The thumb of a powered hand swings through 85° on a fixed 4 mm pin, driven by a worm wheel. Design the arm between pin and thumb tip; 12 a year.

Datum: the pin's axis, with z = 0 in the wheel's middle plane, u outward from the hand and v toward the thumb's end. The wheel has a 7.55 mm hexagon hole from z = −3.38 to 3.4. The fork that holds the pin leaves room up to z = 8.0.

The tip stands on top and is held from below by two M2.5 screws at (u 24.5, v 27) and (18.5, 24). A magnet bracket hangs below on two 2.2 mm tapping screws at (23.5, −1) and (23, 8).

The worm crosses at v = 12 and is 5.3 mm in radius. It leans by 22° and rises outward, so that its shaft ends at u = 7.7 and z = 3.1. At the arm's height a post round that end reaches out to u = 7.3, from v = 7.6 to 16.4, and its top lies at z = 7.1. The arm must swing clear of worm and post, from 20° away from the worm to 65° toward it, counted from the position drawn.

A pinch puts 75 N on the tip some 35 mm above the arm. This turns the thumb with 2.7 Nm and tilts it with 2.6 Nm.

Tilt matters as much as torque here. A 4.5 mm plate alone on the pin would meet 2.6 Nm with a couple of about 580 N at its edges. So the plate has a sleeve that reaches down through the wheel to z = −3.0. The bore is then 10.9 mm long, and the couple drops to about 240 N. The sleeve is a 7.5 mm hexagon outside, so the wheel drives it without a key and carries none of the tilt.

The plate fills the fork's gap from z = 3.4 to 7.9. A straight arm to the tip would run into the worm. I crank it instead: it leaves the pin outward, passes beyond the worm's shaft and post and then turns up to the tip's screws. The outer limb has room for the magnet bracket's screws too.

Plate and sleeve are milled in one from 7075 aluminium, so no joint has to carry the pinch. The rims are bevelled 0.7 mm.

CAD program (CadQuery, mm):

```python
"""Thumb plate. Cranked, so that it swings round the worm."""

from math import acos, atan2, cos, hypot, pi, radians, sin

import cadquery as cq

RUN = 0.05
CLEAR = {1.6: 1.8, 2: 2.2, 2.5: 2.7, 3: 3.2}
PLATE_BEVEL = 0.7
WHEEL_WIDTH = 6.4
THUMB_PLATE_Z = (3.4, 7.9)
THUMB_HEX = 7.5
THUMB_SLEEVE_Z = 0.2 - WHEEL_WIDTH / 2  # the plate runs on the thumb's pin by a hexagon sleeve, which reaches down through the wheel and is driven by it
THUMB_TIP_SCREWS = [(24.5, 27), (18.5, 24)]
BRACE_SCREWS = [(23.5, -1), (23, 8)]


def polar(r, angle):
    return r * cos(radians(angle)), r * sin(radians(angle))


def belt(workplane, circles):
    """The outline of a belt laid anticlockwise round circles (x, y, r); a negative radius presses it in from outside."""
    ways = [atan2(b[1] - a[1], b[0] - a[0]) - acos((a[2] - b[2]) / hypot(b[0] - a[0], b[1] - a[1])) for a, b in zip(circles, circles[1:] + circles[:1])]
    for k, (x, y, r) in enumerate(circles):
        sweep = (ways[k] - ways[k - 1]) % (2 * pi) - (2 * pi if r < 0 else 0)
        start, middle, end = [(x + r * cos(ways[k - 1] + sweep * f), y + r * sin(ways[k - 1] + sweep * f)) for f in (0, 0.5, 1)]
        workplane = workplane.lineTo(*start) if k else workplane.moveTo(*start)
        workplane = workplane.threePointArc(middle, end)
    return workplane.close()


def hexagon(across_flats):
    return [polar(across_flats / 2 / cos(pi / 6), 30 + 60 * k) for k in range(6)]


def thumb_points(points):
    """Sizes of the thumb are counted outward, which is -x."""
    return [(-u, *rest) for u, *rest in points]


THUMB_OUTLINE = thumb_points([(0, 0, 5.4), (10.2, -0.8, -3.5), (14.5, 0.8, -4.6), (15.3, 14, -3.5), (17.5, 25, 4.5), (24, 27.5, 4.6), (22.8, -6, 4.6), (8.5, -9, 3.5)])

plate = (
    belt(cq.Workplane("XY", origin=(0, 0, THUMB_PLATE_Z[0])), THUMB_OUTLINE)
    .extrude(THUMB_PLATE_Z[1] - THUMB_PLATE_Z[0])
    .faces("|Z")
    .edges()
    .chamfer(PLATE_BEVEL)
)

sleeve = (
    cq.Workplane("XY", origin=(0, 0, THUMB_SLEEVE_Z))
    .polyline(hexagon(THUMB_HEX))
    .close()
    .extrude(THUMB_PLATE_Z[0] - THUMB_SLEEVE_Z)
)
plate = plate.union(sleeve)

top = cq.Workplane("XY", origin=(0, 0, THUMB_PLATE_Z[1]))
for d, points in ((4 + RUN, [(0, 0)]), (CLEAR[2.5], THUMB_TIP_SCREWS), (2.4, BRACE_SCREWS)):
    plate = plate.copyWorkplane(top).pushPoints(thumb_points(points)).hole(d)

result = plate
```
